- Closes the lower end of a gripper's air chamber at up to 8 bar and must come out for seal changes.
- Housing seat, measured up from the base: 32.5 mm diameter, narrowing over the last 0.4 mm to a 32 mm bore at 7.1 mm.
- Retainer: a DIN 472 circlip, 1.2 mm thick, whose upper face lies 3 mm above the base. It must always snap fully into its groove.
- The piston lands on the inner face with a 20 mm boss and up to 553 N.
- The outer face lies toward the machine's plate, in light coolant mist.
- 3,000 a year.

The circlip and the seat leave 4.1 mm for the plug, so the question is whether a plain disc of that thickness is stiff enough. Taken as simply supported at 16 mm radius, it sees 3 × 3.3 × 0.8 × 16² / (8 × 4.1²) = 15 MPa at 8 bar. Aluminium 6061-T6 carries that easily. The disc is turned and parted from bar, then anodised against the coolant.

The rim is 32.4 mm, an easy fit in the seat. Its upper edge is coned like the seat but starts 0.1 mm lower, so the plug never holds the circlip out of its groove.

A groove 30.1 mm in diameter and 2.15 mm wide takes a 30 × 1.5 mm O-ring, squeezed by 20 percent in the seat. Both faces stay flat, the inner one for the piston's landing.

The plug needs no thread to pull it out by. For a seal change the gripper comes off its plate and the circlip out of its groove. Air let slowly into the chamber's port then pushes the plug out, into a folded cloth held under the base; it also opens the jaws, so hands stay clear of them. At 2 bar the push is π/4 × 32.5² × 0.2 = 166 N. The O-ring drags with about 0.25 N per mm of its 102 mm round, or 25 N, and with perhaps three times that, 75 N, after a long rest.

CAD program (build123d, mm):

```python
"""Base plug. Origin: middle of the outer face."""

from build123d import *

SLIP = 0.1  # of sealed seats where both pieces are anodised
EDGE = 0.3  # broken edges
BORE_D = 32  # honed
SEAT_D = 32.5  # for the base plug; leaves its circlip a lip of 0.6 (DIN 472: 0.85), loaded to 12 MPa
SEAT_CONE_L = 0.4  # stops the plug and leads the seals into the bore
PLUG_GROOVE = (30.1, 2.15)
PLUG_H, PLUG_SEAL_Z = 4.1, 0.9
PLUG_D = SEAT_D - SLIP


def section(points, plane=Plane.XZ):
    """A closed outline; on the usual plane its points are (radius, z)."""
    with BuildSketch(plane) as sketch:
        with BuildLine():
            Polyline(*points, close=True)
        make_face()
    return sketch.sketch


def groove(size, z, open_d):
    """Section of a ring groove (diameter, width) from z upward that opens to the diameter open_d."""
    d, width = size
    return section([(d / 2, z), (open_d / 2, z), (open_d / 2, z + width), (d / 2, z + width)])


PLUG_RIM = [(PLUG_D / 2 - EDGE, 0), (PLUG_D / 2, EDGE), (PLUG_D / 2, PLUG_H - SEAT_CONE_L - SLIP), (BORE_D / 2 - SLIP, PLUG_H)]

with BuildPart() as plug:
    revolve(section([(0, 0), *PLUG_RIM, (0, PLUG_H)]), Axis.Z)
    revolve(groove(PLUG_GROOVE, PLUG_SEAL_Z, SEAT_D), Axis.Z, mode=Mode.SUBTRACT)

result = plug.part
```
